Two vertical steel columns, 50 mm square on 570 mm centres, carry a gripper and are hoisted by one belt midway between them. We need the member that joins them near the foot and takes the belt's pull.

Heights are from the top of the columns' foot plates. These plates reach 15 mm beyond the columns' inner faces. The belt loops round a pin at 87 mm, and the loop reaches 12 mm below the pin's axis. Two ears hold the pin; they are welded to the member's flanks and their inner faces are 50 mm apart. The belt pulls up to 3,700 N. At the top of the stroke the member's upper face meets two polyurethane buffers, 40 mm in diameter, 201 mm either side of the middle.

The frame is painted, and we build 30 a year.

The ears fix the width at 50 mm, which is also the column's width, so all flanks lie flush for welding. The belt loop comes down to 87 - 12 = 75 mm above the foot plates. A 50 mm high section starting 15 mm above them ends at 65 and leaves the loop 10 mm.

I use S235 box tube, 50 x 50 with 5 mm walls, sawn to 520 mm, the clear gap between the columns. The belt bends it by 3,700 x 0.52 / 4 = 481 N m, which is about 50 MPa even at the vent hole, far below the steel's 235. A 60 mm high section would fit too, from 5 to 65 mm above the foot plates, and lower the stress to about 36 MPa. But 60 x 50 is not a standard tube size, and 30 pieces, 16 m a year, don't justify a special one. The top is 50 mm wide, 34 of it flat, and receives the 40 mm buffers without extra pads.

Both ends are welded shut against the columns. This is done before the foot plates go on, because the plates jut out under the member and would bar the torch from its lower edges. The plates are then welded to the columns' other three sides. A 7 mm hole in the middle of the underside lets the air escape during welding.

The part in FreeCAD (millimetres):

```python
"""Lower crosspiece. It lies along z, with y up; the origin is in its middle, 40 mm above the foot plates."""

import FreeCAD as App
import Part
from FreeCAD import Vector

BACK = Vector(0, 1, 0)
VENT_D = 7
SMALL_WALL = 5
SMALL_R = 8
COLUMN = 50
COLUMN_Y = 285


def rounded_bar(w, h, r, length):
    bar = Part.makeBox(w, h, length, Vector(-w / 2, -h / 2, -length / 2))
    corners = [e for e in bar.Edges if e.BoundBox.ZLength > length / 2]
    return bar.makeFillet(r, corners)


def box_section(w, h, wall, r, length):
    outside = rounded_bar(w, h, r, length)
    inside = rounded_bar(w - 2 * wall, h - 2 * wall, r - wall, length)
    return outside.cut(inside)


w = COLUMN
h = COLUMN  # square, as 60 x 50 is not a standard tube size
length = 2 * COLUMN_Y - COLUMN
wall = SMALL_WALL
r = SMALL_R

tube = box_section(w, h, wall, r, length)
# the vent goes through the lower wall only
vent = Part.makeCylinder(VENT_D / 2, 2 * wall, Vector(0, -h / 2 - wall / 2, 0), BACK)

result = tube.cut(vent)
Part.show(result)
```
